Please design the lug that anchors a hitch brace to the top of a harrow's boom. The boom is a 100 mm square tube with 10 mm corners, so its top is flat for 80 mm fore and aft.

The brace is a flat bar, 50 × 10 mm, held by a 3/4 in bolt. The bolt's axis lies across the tractor, 48 mm above the boom's top and over its centreline. The brace lies against the lug's outer face and rises forward at 42°.

It pulls with 5.5 kN: 4.1 kN forward, 3.7 kN up and 0.6 kN inward. The lug is welded to the boom and stays outdoors. Each harrow has two, making 800 a year.

Most of the pull lies in the plane of the brace, so an upright plate set fore and aft takes it edgewise. It is laser cut from 12 mm S235.

The base is 76 mm long, nearly all of the tube's 80 mm flat, which gives the longest weld without running onto the corners. There the forward pull gives 4.1 kN × 48 mm / 11,550 mm³ = 17 MPa. The brace sits 11 mm off the lug's middle and also pulls inward, which bends the plate sideways. With that and the direct pull, the total is about 60 MPa.

The hole is 20.5 mm, so the 3/4 in bolt still enters if the weld has drawn the lug slightly. The plate is 74 mm high, leaving 16 mm of steel over the hole. The top corners are rounded to 15 mm.

CAD program (OpenSCAD, mm):

```openscad
// Brace lug, drawn lying flat: x runs fore and aft from the boom's centreline, y up from the boom's top, z across the tractor from the plate's middle.

$fn = 96;

HOLE_3_4 = 20.5;
PLATE_T = 12;
LUG_W = 76;
LUG_H = 74;
LUG_R = 15;
LUG_HOLE = 48;

module lug_profile() {
    hull() {
        translate([-LUG_W / 2, 0])
            square([LUG_W, LUG_H - LUG_R]);
        for (x = [-1, 1])
            translate([x * (LUG_W / 2 - LUG_R), LUG_H - LUG_R])
                circle(r = LUG_R);
    }
}

linear_extrude(height = PLATE_T, center = true)
    difference() {
        lug_profile();
        translate([0, LUG_HOLE])
            circle(d = HOLE_3_4);
    }
```
